The upper plate of a toy excavator's turret carries the motor and three cross shafts that move its arm. Measure x rearward from the line of the two front posts and y from the middle. Four posts of 6.5 mm, bored for 2 mm screws, stand below at x 0 and 55, y ±22.5. The shafts lie at x 8.94, 24.09 and 36.24, and these distances must hold for module 0.5 gears. Six brackets carry them, with back planes at y ±18, except the near one of the third shaft, at y -0.2. Each foot points away from the shaft's middle, takes two screws 5 mm apart and 7 mm out, and has a groove below, 2 mm wide, 0.8 deep and 4.2 long from its back. The motor reaches from x 45 to 73; its clamp's screws are at x 54.2 and 59.2, y 17.2 and -9.2. All these screws reach 4.5 mm below the deck's face. Gear forces reach 13 N, and pupils want spare holes. 20,000 a year.

The gear centres decide this plate. Screws in clearance holes can't hold them, so six keys rise from the face, 1.9 mm wide, 0.7 high and 4 long, and fill the brackets' grooves with 0.1 mm of play. Keys, bosses and holes all come from one flat mould, which 20,000 a year pays for. The material is ABS.

The plate is 78 x 55 x 2.5 mm. The length runs from 5 mm ahead of the front posts to the motor's tail, and the width just takes the bosses of the outer screws at y ±25.

A screw that reaches 4.5 mm down finds too little thread in 2.5 mm. Each of the 16 pilot holes of 1.6 mm therefore has a boss below, 4 mm across and 2.5 high, drafted by 0.6 degrees. The post screws' heads are sunk. Spare 1.6 mm holes fill a staggered 7.5 mm lattice wherever no working hole or key is near.

The model, in FreeCAD:

```python
"""Turret deck. x runs rearward from 29 mm ahead of the front posts' line, y from the middle; the plate's upper face is on z = 0."""

import math

import FreeCAD as App
import Part
from FreeCAD import Vector

FREE_D = 2.2  # a screw passes through
PILOT_D = 1.6  # a 2 mm screw forms its thread in it
PITCH = 5  # of the holes in bars and brackets
LATTICE = 7.5  # of the staggered holes in plates
PLAY = 0.2  # between neighbours on a shaft
DRAFT = 0.6  # on posts, bosses and bracket feet
PLATE_T, PLATE_W, PLATE_R = 2.5, 55, 3
BOSS_D, BOSS_H = 4, 2.5  # under a plate where a screw takes hold, for two diameters of thread
POST_H = 20
SINK_D = 4.2
SINK_ANGLE = 90
MOTOR_FLATS = 15.1
CLAMP_HOLE = 13.2
MODULE = 0.5
MESH_PLAY = 0.1
WORM_WHEEL_Z, PINION_Z, DOUBLE_Z, GEAR_Z = 28, 10, 38, 50  # tooth counts
PINION_SHIFT = 0.3  # of its profile, in modules: the teeth stay in contact when the shafts are pushed apart in their holes
FACE = 2
HUB_L = 3
WORM_D = 6
WORM_CENTRES = WORM_D / 2 - MODULE + MODULE * WORM_WHEEL_Z / 2 + MESH_PLAY
FIRST_CENTRES = MODULE * ((PINION_Z + DOUBLE_Z) / 2 + PINION_SHIFT)
LAST_CENTRES = MODULE * ((PINION_Z + GEAR_Z) / 2 + PINION_SHIFT)
BOOM_ANGLE = 51  # the bracket's holes lie on this slant
FOOT_HOLE = 7
TOP_HOLE = MOTOR_FLATS / 2 + WORM_CENTRES  # above the foot's underside: a worm wheel there meets a motor on the same face
FOOT_HOLES = [(s * PITCH / 2, FOOT_HOLE) for s in (-1, 1)]
KEY_W = 1.9
KEY_L = 4
KEY_H = 0.7
FLOOR_TOP = 63
TURRET_TOP = FLOOR_TOP + POST_H + PLATE_T
TURRET_L = 78
TURRET_X = 63
TURRET_POSTS = [(x, y) for x in (29, 84) for y in (-22.5, 22.5)]
DIG_MOTOR_Y, DIG_FACE_GAP, DIG_CLAMP = 4, 8.5, 12
GEAR_BRACKET_Y, WORM_BRACKET_Y = 18, DIG_MOTOR_Y - FACE / 2 - HUB_L - PLAY  # back faces
BOOM_X = 15
BOOM_L = 92.5
ROD_L = 95


def polar(length, angle):
    return Vector(length * math.cos(math.radians(angle)), length * math.sin(math.radians(angle)), 0)


BOOM_ROOT = Vector(BOOM_X, FLOOR_TOP + TOP_HOLE, 0)
BOOM_TIP = BOOM_ROOT - polar(BOOM_L, -BOOM_ANGLE)
SHAFT_Z = TURRET_TOP + TOP_HOLE
CRANK = Vector(BOOM_TIP.x + math.sqrt(ROD_L**2 - (BOOM_TIP.y - SHAFT_Z) ** 2), SHAFT_Z, 0)
DIG_SECOND = CRANK + Vector(LAST_CENTRES, 0, 0)
DIG_FIRST = DIG_SECOND + Vector(FIRST_CENTRES, 0, 0)


def feet(*brackets, holes=FOOT_HOLES):
    """The places of the two screws in each bracket's foot."""
    return [(bx + x, by + out * z) for bx, by, out in brackets for x, z in holes]


def clamp_feet(cx, cy):
    return [(cx + x * PITCH / 2, cy + y * CLAMP_HOLE) for x in (-1, 1) for y in (-1, 1)]


# x, y of the back face, and the way along y that the foot points
NEAR_BRACKETS = [(CRANK.x, -GEAR_BRACKET_Y, -1), (DIG_SECOND.x, -GEAR_BRACKET_Y, -1), (DIG_FIRST.x, WORM_BRACKET_Y, -1)]
FAR_BRACKETS = [(p.x, GEAR_BRACKET_Y, 1) for p in (CRANK, DIG_SECOND, DIG_FIRST)]
KEY_PLACES = [(x, y + out * KEY_L / 2) for x, y, out in NEAR_BRACKETS + FAR_BRACKETS]


def stud(length=BOSS_H, d=BOSS_D):
    """A drafted boss that hangs from z = 0."""
    slim = length * math.tan(math.radians(DRAFT))
    base = Vector(0, 0, -length)
    body = Part.makeCone(d / 2 - slim, d / 2, length, base)
    core = Part.makeCone(PILOT_D / 2 + slim, PILOT_D / 2, length, base)
    return body.cut(core)


def drill(x, y, d):
    return Part.makeCylinder(d / 2, PLATE_T + 2, Vector(x, y, -PLATE_T - 1))


def plate(middle, length, width, posts, pilots, taken=()):
    """A pierced plate, its top at z = 0, with a boss under each pilot hole. The lattice leaves out the places that are too near a working hole, or taken."""
    lattice = [(middle + i * LATTICE, j * LATTICE) for i in range(-5, 6) for j in range(-5, 6)
               if (i + j) % 2 and abs(i) * LATTICE < length / 2 - 4 and abs(j) * LATTICE < width / 2 - 4]
    spare = [p for p in lattice if all(math.dist(p, q) > 4.5 for q in (*posts, *pilots, *taken))]

    panel = Part.makeBox(length, width, PLATE_T, Vector(middle - length / 2, -width / 2, -PLATE_T))
    upright = [e for e in panel.Edges if abs(e.CenterOfMass.z + PLATE_T / 2) < 0.01]
    panel = panel.makeFillet(PLATE_R, upright)
    rim = [e for e in panel.Edges if e.CenterOfMass.z > -0.01]
    panel = panel.makeFillet(0.5, rim)

    sink_h = SINK_D / 2 / math.tan(math.radians(SINK_ANGLE / 2))
    holes = [drill(x, y, FREE_D) for x, y in posts]
    holes += [Part.makeCone(SINK_D / 2, 0, sink_h, Vector(x, y, 0), Vector(0, 0, -1)) for x, y in posts]
    holes += [drill(x, y, PILOT_D) for x, y in (*pilots, *spare)]
    panel = panel.cut(holes)

    boss = stud()
    return panel.multiFuse([boss.translated(Vector(x, y, -PLATE_T)) for x, y in pilots])


def key(x, y):
    """A round-ended key along y that stands on z = 0."""
    r = KEY_W / 2
    s = KEY_L / 2 - r
    a, b = Vector(x + r, y - s, 0), Vector(x + r, y + s, 0)
    c, d = Vector(x - r, y + s, 0), Vector(x - r, y - s, 0)
    outline = Part.Wire([
        Part.LineSegment(a, b).toShape(),
        Part.Arc(b, Vector(x, y + KEY_L / 2, 0), c).toShape(),
        Part.LineSegment(c, d).toShape(),
        Part.Arc(d, Vector(x, y - KEY_L / 2, 0), a).toShape(),
    ])
    return Part.Face(outline).extrude(Vector(0, 0, KEY_H))


pilots = feet(*NEAR_BRACKETS, *FAR_BRACKETS) + clamp_feet(DIG_FIRST.x + DIG_FACE_GAP + DIG_CLAMP, DIG_MOTOR_Y)
deck = plate(TURRET_X, TURRET_L, PLATE_W, TURRET_POSTS, pilots, taken=KEY_PLACES)
deck = deck.multiFuse([key(x, y) for x, y in KEY_PLACES]).removeSplitter()

result = deck
Part.show(result)
```
